Something has to stop a small robot's wheel from sliding off its axle, and still let a learner take it off again with a hex key.

The axle is a plain brass rod of 3 mm that ends 5.2 mm beyond the wheel's outer face. That face is a turning nylon nave, 7.6 mm across, and it needs about 0.2 mm of end play. The fixing screw is an ISO 4026 M3 x 2.5 set screw, which should not stand out where fingers or carpet catch it. Side forces stay below the robot's weight of 1.6 N. We need 20,000 a year, for dry indoor use.

The screw sets the size. With a 3.05 bore and an outside of 8, the wall is 2.48, so a set screw 2.5 long grips the rod and ends flush with the surface. It has about four full turns of thread, ample for a side force under 2 N.

The collar is 5 long. With the screw in the middle, 1 mm of metal is left on either side of the thread, and after 0.2 of end play the collar finishes flush with the axle's end. Its end face, 7.4 across inside the chamfer, bears on nearly the whole nave.

I turn it from C360 brass bar, drill and ream the bore, then cross-drill and tap one side in a jig. The brass cuts fast with short chips, which suits a small tapped part. Chamfers of 0.3 on the end edges help it onto the rod and leave nothing sharp toward the nylon.

The part in OpenSCAD (millimetres):

```openscad
// Collar.

$fn = 96;
eps = 0.01;

COLLAR_D = 8;
COLLAR_L = 5;
COLLAR_BORE = 3.05;
COLLAR_CHAMFER = 0.3;
SET_SCREW_D = 3;

module collar_profile() {
    ri = COLLAR_BORE / 2;
    ro = COLLAR_D / 2;
    c = COLLAR_CHAMFER;
    polygon([
        [ri + c, 0],
        [ro - c, 0],
        [ro, c],
        [ro, COLLAR_L - c],
        [ro - c, COLLAR_L],
        [ri + c, COLLAR_L],
        [ri, COLLAR_L - c],
        [ri, c]
    ]);
}

module collar() {
    difference() {
        rotate_extrude() collar_profile();
        translate([0, 0, COLLAR_L / 2])
            rotate([0, 90, 0])
                cylinder(d = SET_SCREW_D, h = COLLAR_D / 2 + eps);
    }
}

collar();
```
